Background: a gripper is fixed to the last drive of a rover's left arm by a plate. Two plates a year.

Datum: centre of the drive's output face, x toward the fingers, y across the hand.

Requirements:
- Drive: 20 mm pilot bore, four M4 threads on a 32 mm circle at 45 degrees to y, a 4 mm dowel at radius 16 on z standing 4 mm out. Its fixed body is 66 mm across.
- Gripper: feet reach y = ±44, with M4 threads at y = ±38.5, z = ±9. A cable plug between them begins at x = 9.
- Housing: two halves, held by M3 screws along z at x = 4, y = ±22, bearing on faces at z = ±26.
- The housing's inside is 92 mm wide. Sloping faces cut its lower corners where |y| + |z| = 65.
- A 4.5 mm cable passes through the middle.
- Moment from the gripper: 46 N m.

A flat plate of 6061, 88 x 52 x 8 mm, meets all three neighbours. It is milled from both sides.

The gripper's plug begins 9 mm from the drive, so an 8 mm plate just fits, but no screw head may stand out. The four drive screws are therefore sunk 4.2 mm. The gripper's screws come from behind, where their heads pass outside the drive's 66 mm body.

Across the hand, 46 N m puts 46 / 0.077 = 600 N on each pair of gripper screws. At the row of sunk heads, the weakest section, this bends the plate to about 16,200 / 388 = 42 MPa, so 6061 is enough.

The corners have a 10 mm radius. Square ones would reach |y| + |z| = 70 and hit the housing's sloping faces; rounded they reach 64. The long edges have M3 threads for the housing. A 19.96 mm spigot centres the plate, and a 12 mm bore lets the cable through.

The part in FreeCAD (millimetres):

```python
"""Hand plate."""

import math
import FreeCAD as App
import Part
from FreeCAD import Vector

PITCH = {2: 0.4, 2.5: 0.45, 3: 0.5, 4: 0.7, 5: 0.8, 6: 1, 8: 1.25, 10: 1.5}
CLEARANCE = {2: 2.4, 2.5: 2.9, 3: 3.4, 4: 4.5, 5: 5.5, 6: 6.6, 8: 9, 10: 11}
COUNTERBORE = {2: 4.4, 2.5: 5.2, 3: 6.2, 4: 7.8, 5: 9.5, 6: 11, 8: 14.5}
SLIP = 0.04  # play of a pilot
PIN_PLAY = 0.02  # of a hole that slips over a dowel
LEAD = 0.5  # lead-in chamfer
X = Vector(1, 0, 0)

OUT_PCD, OUT_SCREW, OUT_COUNT = 32, 4, 4
OUT_PILOT = 20
PILOT_HEIGHT = 2
CABLE_BORE = 12
HAND_PLATE_T = 8
PALM_FOOT = 44
PALM_SCREWS = [(y, z) for y in (-38.5, 38.5) for z in (-9, 9)]


def circle_of(pcd, count, start=None):
    first = 180 / count if start is None else start
    return [(pcd / 2 * math.cos(a), pcd / 2 * math.sin(a)) for a in (math.radians(first + 360 * k / count) for k in range(count))]


def bore(d, depth, at, into):
    return Part.makeCylinder(d / 2, depth, at, into)


def tapped(d, depth, at, into):
    return [bore(d, depth, at, into),
            bore(round((d - PITCH[d]) * 20) / 20, depth + 2 * PITCH[d], at, into)]


def reamed(d, depth, at, into, further=1):
    return [bore(d, depth, at, into),
            bore(round(d - 0.2, 1), depth + further, at, into)]


def counterbored(d, depth, sink, at, into):
    return [bore(CLEARANCE[d], depth, at, into),
            bore(COUNTERBORE[d], sink, at, into)]


def spigot(d):
    r = (d - SLIP) / 2
    straight = PILOT_HEIGHT - LEAD
    pilot = Part.makeCylinder(r, straight, Vector(0, 0, 0), -X)
    return pilot.fuse(Part.makeCone(r, r - LEAD, LEAD, Vector(-straight, 0, 0), -X))


def output_seat(piece, thickness, sink):
    """What a piece needs to sit on a drive's output: spigot, dowel hole, cable way and screw holes. Its face at x = 0 looks at the drive."""
    piece = piece.fuse(spigot(OUT_PILOT)).removeSplitter()
    holes = reamed(OUT_SCREW + PIN_PLAY, OUT_SCREW + 0.5, Vector(0, 0, OUT_PCD / 2), X)
    holes.append(bore(CABLE_BORE, thickness + PILOT_HEIGHT, Vector(-PILOT_HEIGHT, 0, 0), X))
    for y, z in circle_of(OUT_PCD, OUT_COUNT):
        holes += counterbored(OUT_SCREW, thickness, sink, Vector(thickness, y, z), -X)
    return piece.cut(holes)


HAND_PLATE_Z = 26
HAND_SHELL_SCREWS = [(HAND_PLATE_T / 2, y, way * HAND_PLATE_Z, way) for way in (1, -1) for y in (-22, 22)]

plate = Part.makeBox(HAND_PLATE_T, 2 * PALM_FOOT, 2 * HAND_PLATE_Z, Vector(0, -PALM_FOOT, -HAND_PLATE_Z))
corners = [e for e in plate.Edges if abs(e.Length - HAND_PLATE_T) < 1e-6]
plate = plate.makeFillet(10, corners)
plate = output_seat(plate, HAND_PLATE_T, sink=4.2)

holes = [bore(CLEARANCE[4], HAND_PLATE_T, Vector(0, y, z), X) for y, z in PALM_SCREWS]
for x, y, z, way in HAND_SHELL_SCREWS:
    holes += tapped(3, 7, Vector(x, y, z), Vector(0, 0, -way))
plate = plate.cut(holes).removeSplitter()

result = plate
Part.show(result)
```
